Under the folding arm of a small drone, two 0.8 mm motor leads lie in a channel that is open from below, and 400,000 covers a year are needed to close it. Heights count from the cover's underside, lengths from the hinge axis. The beam's underside lies at 1.0 mm; its channel is 9.2 mm wide as far as 26 mm out, then narrows to 7.4 mm and runs on past 40 mm; on two of the four arms it widens again from 32 mm, to 9.4 mm from 35 mm out, and there its walls run down past this cover from about 33 mm. On the other two a gear cover, level with this one, begins 41.1 mm out. The beam is 12.1 mm wide and leaves through the outer end of the two covers; the leads leave past the hinge, through their open back. The upper cover meets this one at 4.0 mm. Its rim is 22.7 mm wide at the hinge and 17.8 mm at 25 mm out, and ends at 30.5 mm. It has 3.7 mm bosses 12 and 23 mm out that end at 2.5 mm height, with pilots for 1.7 mm tapping screws, heads 3.2 x 1.4 mm. The arm turns on a 7.0 mm journal and rests on a pad 0.05 mm below, so nothing may stand proud underneath.

The cover has to close the channel, take the screws and still slide on the pad, so its underside is flat and the screw heads are sunk. Each head sits in a well 3.6 mm wide and 1.5 mm deep, in a 5.5 mm post that rises to meet the upper cover's boss. That leaves 1 mm of plastic under the head, and about 1.8 mm beside the post for the leads, which lie one above the other.

The rim follows the upper cover, with 1 mm walls and 2 degrees of draft. Beyond it a flat tongue, 7.2 mm wide and 1 mm thick, runs on to 40.5 mm and closes the narrow part of the channel with 0.1 mm each side. Where two of the arms widen again, that width would leave 1.1 mm each side, and a 0.8 mm lead could slip out there. So the tongue widens with that channel, from 7.2 mm at 32 mm out to 9.2 mm at 35 mm, and stays so to its end, again with 0.1 mm each side; on the other two arms the added width lies flat under the beam.

The hinge bore is 7.15 mm with a chamfered mouth, to run on the journal. I injection mould it in ABS, which is tough enough for the knocks of hard landings.

The model, in FreeCAD:

```python
"""Lower sleeve."""

import math
import FreeCAD as App
import Part
from FreeCAD import Vector

WALL, RIB_DRAFT = 1.0, 0.6
CLEAR = 1.9
HINGE_BORE = 7.15
SLEEVE = [(-7.5, 3.2, 3), (-0.5, 11.35, 1), (25, 8.9, 1.5), (30.5, 4.8, 1.2)]
SLEEVE_H = 8.0
SLEEVE_SCREWS = [(12.0, 0), (23.0, 0)]
BEAM_W = 12.1
KNEE_X = (33.0, 40.5)
KNEE_W = 9.4
THROAT_W = 7.4


def across_y(half):
    """A whole plan from the half on the +y side."""
    return [*half, *[(c[0], -c[1], *c[2:]) for c in half[::-1] if c[1]]]


def outline(corners, z, inset=0.0):
    """A wire at height z through corners (x, y, radius if rounded), drawn in by inset."""
    if sum(a[0] * b[1] - a[1] * b[0] for a, b in zip(corners, corners[1:] + corners[:1])) < 0:
        corners = corners[::-1]
    points, moved = [Vector(c[0], c[1], z) for c in corners], []
    for k, corner in enumerate(corners):
        before = (points[k] - points[k - 1]).normalize()
        after = (points[(k + 1) % len(points)] - points[k]).normalize()
        inward = Vector(0, 0, 1).cross(before + after) * (1 / (1 + before.dot(after)))
        radius = corner[2] - inset if len(corner) > 2 else 0
        moved.append((points[k] + inward * inset, radius))
    ends = []
    for k, (corner, radius) in enumerate(moved):
        back = (moved[k - 1][0] - corner).normalize()
        on = (moved[(k + 1) % len(moved)][0] - corner).normalize()
        half = back.getAngle(on) / 2
        if radius > 0.01:
            reach = radius / math.tan(half)
            middle = corner + (back + on).normalize() * (radius * (1 / math.sin(half) - 1))
            ends.append((corner + back * reach, middle, corner + on * reach))
        else:
            ends.append((corner, None, corner))
    edges = []
    for k, (start, middle, end) in enumerate(ends):
        edges.append(Part.LineSegment(ends[k - 1][2], start).toShape())
        if middle is not None:
            edges.append(Part.Arc(start, middle, end).toShape())
    return Part.Wire(edges)


def rect(x0, x1, y0, y1):
    return [(x0, y0), (x1, y0), (x1, y1), (x0, y1)]


def prism(corners, z0, z1, angle, inset=0.0, level=None):
    """A solid from z0 to z1 that narrows that way by the draft angle, and has the outline's size at level."""
    level = z0 if level is None else level
    slope = math.copysign(math.tan(math.radians(angle)), z1 - z0)
    wires = [outline(corners, z, inset + (z - level) * slope) for z in (z0, z1)]
    return Part.makeLoft(wires, True, True)


def tray(corners, rim, floor, angle, edge):
    """A drafted body whose edges at the floor are rounded."""
    body = prism(corners, rim, floor, angle)
    return body.makeFillet(edge, [e for e in body.Edges if abs(e.CenterOfMass.z - floor) < 0.01])


SLEEVE_SEAT = 1.5


def sleeve_openings():
    """The beam's way out and the open back."""
    return [
        prism(rect(20, 45, -BEAM_W / 2 - 0.1, BEAM_W / 2 + 0.1), SLEEVE_H / 2, WALL, RIB_DRAFT, level=WALL),
        prism(rect(-20, 0.6, -20, 20), SLEEVE_H / 2, WALL, RIB_DRAFT, level=WALL),
    ]


def sleeve_half():
    half = tray(across_y(SLEEVE), SLEEVE_H / 2, 0, 2, 0.6)
    half = half.cut(prism(across_y(SLEEVE), SLEEVE_H / 2, WALL, 2, inset=WALL))
    for opening in sleeve_openings():
        half = half.cut(opening)
    return half.removeSplitter()


def make_lower_sleeve():
    """Its tongue closes the outer part of the beam's channel, and widens as that does on two of the arms."""
    narrow, wide = THROAT_W / 2 - 0.1, KNEE_W / 2 - 0.1
    tongue = across_y([(28, narrow, 1), (KNEE_X[0] - 1, narrow), (KNEE_X[0] + 2, wide), (KNEE_X[1], wide, 1)])
    sleeve = sleeve_half()
    sleeve = sleeve.fuse(Part.Face(outline(tongue, 0)).extrude(Vector(0, 0, WALL))).removeSplitter()

    post_top = 5.5 / 2 - SLEEVE_SEAT * math.tan(math.radians(RIB_DRAFT))
    for x, y in SLEEVE_SCREWS:
        sleeve = sleeve.fuse(Part.makeCone(5.5 / 2, post_top, SLEEVE_SEAT, Vector(x, y, WALL)))
    sleeve = sleeve.removeSplitter()
    for x, y in SLEEVE_SCREWS:
        sleeve = sleeve.cut(Part.makeCylinder(3.6 / 2, SLEEVE_SEAT, Vector(x, y, 0)))
        sleeve = sleeve.cut(Part.makeCylinder(CLEAR / 2, WALL, Vector(x, y, SLEEVE_SEAT)))

    sleeve = sleeve.cut(Part.makeCylinder(HINGE_BORE / 2, WALL))
    sleeve = sleeve.cut(Part.makeCone(HINGE_BORE / 2 + 0.3, HINGE_BORE / 2 - 0.1, 0.4))
    return sleeve.removeSplitter()


result = make_lower_sleeve()
Part.show(result)
```
